Contact pads on a panel gripper are set in height by packing between pad and seat. Fitters do this at the line, often with the gripper still on the robot.

- The pad's foot is 16 mm wide and the seat at least 18; the packing may be up to 35 mm long.
- In a row along the seat: an M6 screw in the middle and a 5 mm dowel 11 mm to each side.
- One packing raises the pad by 1 mm.
- It should go in and out without removing the screw or the dowels.
- Clamping force about 1 kN, plus the screw's own pull. Weld spatter and damp.
- 200 a year.

Round holes would mean taking the pad right off. I cut three slots from one long edge instead, so the shim slides in sideways once the screw is loose and the pad lifted a little.

The slots are 5.5 mm wide for the dowels and 7.1 mm for the screw. They end round the centre line, so the shim stops in the right place by itself. Webs of 4.7 mm remain between them. The plate is 34 x 16 mm and keeps about 355 mm2 of bearing area. A fully tightened M6 screw of class 8.8 pulls with about 10 kN, so with the 1 kN of clamping the plate carries 11 kN, about 31 MPa on average; 304 yields only at about 200 MPa. It is flat laser-cut 304 sheet, 1 mm thick: the sheet's own thickness is the setting, nothing is machined, and it doesn't rust between the faces.

The part in CadQuery (millimetres):

```python
"""Shim."""

import cadquery as cq

CLEAR = {4: 4.5, 5: 5.5, 6: 6.6, 8: 9, 10: 11}
BLOCK_PITCH = 11
BLOCK_W = 16
SHIM_T = 1
BLOCK_SIDE = [(-17, 0), (41, 0), (41, 31), (26, 31), (26, 15, 3.5), (-17, 15)]


def block_holes(x):
    return {x - BLOCK_PITCH: 5, x: CLEAR[6], x + BLOCK_PITCH: 5}


shim = (
    cq.Workplane("XY")
    .box(-2 * BLOCK_SIDE[0][0], BLOCK_W, SHIM_T, centered=(True, True, False))
    .edges("|Z")
    .fillet(1)
)
for x, d in block_holes(0).items():
    slot = (
        cq.Workplane("XY")
        .center(x, -BLOCK_W / 2)
        .slot2D(BLOCK_W + d + 0.5, d + 0.5, 90)
        .extrude(SHIM_T)
    )
    shim = shim.cut(slot)

result = shim
```
